Needed: the outboard support for the axle of a stacker's load wheel, 300 a year. An inboard support carries the axle's other end. Distances run forward from the truck's rear datum, heights from the floor.

- Wheel: 150 diameter, 110 wide, in a well 120 wide. The fixed 30 mm axle lies at 1,215, height 75.
- Load: 15.3 kN on the wheel, half of it on this support.
- Base: a steel plate from height 30 to 80. Its side face, flush with the well's outer side, runs from 1,020 to 1,135. At 1,020 the plate steps outward and offers a front edge.
- Forks pass in front, their rear faces at 1,310. Fully lowered, their hooks reach back over this part at height 133.
- Stay at least 25 above the floor, and within 25 outboard of the well.
- The axle must line up with the inboard support.
- Indoor concrete floors, damp and dusty.

This support is a short cantilever: the base plate holds it up to 1,135 and the axle loads it 80 mm further on. I cut it from 20 mm S355 plate by laser and weld it to the base plate's side.

- Ahead of the base plate it is 92 mm high, from 30 to 122. The bending stress at 1,135 is 7.65 kN × 80 mm / 28,100 mm³ = 22 MPa.
- The axle bears on 18 mm of the hole, between its chamfers, and presses on it with 7,650 / (30 × 18) = 14 MPa. At least 30 mm of steel remains above and below the hole.
- The hole is drilled first and reamed in line with the inboard one after welding, since welding moves both. A 1 mm chamfer at each mouth leads the axle in.
- The rear end stops 2 mm short of the base plate's step, as a root gap for the butt weld. There the top comes down level with the plate.
- The front ends at 1,305, with rounded corners, 5 mm short of the forks.

The model, in build123d:

```python
"""Outer cheek."""

from build123d import *

LEAD_IN = 1
ROOT_GAP = 2  # between plates that are butt-welded
AXLE_PLATE_Z, AXLE_PLATE = 30, 50
AXLE_PLATE_TOP = AXLE_PLATE_Z + AXLE_PLATE
FOOT_FRONT = 1305
FOOT_TOP = 122
MAST_WELL_Y, WHEEL_WELL_Y = 1020, 1135
CHEEK = 20
LOAD_Y = 1215
LOAD_D = 150
LOAD_Z = LOAD_D / 2
AXLE_D = 30
CUT = Mode.SUBTRACT


def outline(*corners):
    """A face through corners (u, v), or (u, v, radius) where one is rounded."""
    face = Face(Wire.make_polygon([c[:2] for c in corners]))
    for c in corners:
        if len(c) > 2 and c[2]:
            face = face.fillet_2d(c[2], [face.vertices().sort_by_distance((*c[:2], 0))[0]])
    return face if face.normal_at().Z > 0 else -face


def holes(spots, d):
    """Round holes in the open sketch."""
    with Locations(*spots):
        Circle(d / 2, mode=CUT)


def lead_in(part, d):
    """Chamfers both mouths of the open part's holes of one size."""
    chamfer([edge for edge in part.edges().filter_by(GeomType.CIRCLE) if edge.is_closed and abs(edge.radius - d / 2) < 1e-6], LEAD_IN)


rear = MAST_WELL_Y + ROOT_GAP
with BuildPart() as plate:
    with BuildSketch(Plane.YZ):
        add(outline((rear, AXLE_PLATE_Z), (FOOT_FRONT, AXLE_PLATE_Z, 15), (FOOT_FRONT, FOOT_TOP, 35), (WHEEL_WELL_Y - 10, FOOT_TOP, 60), (MAST_WELL_Y + 25, AXLE_PLATE_TOP, 60), (rear, AXLE_PLATE_TOP)))
        holes([(LOAD_Y, LOAD_Z)], AXLE_D)
    extrude(amount=CHEEK)
    lead_in(plate, AXLE_D)

result = plate.part
```
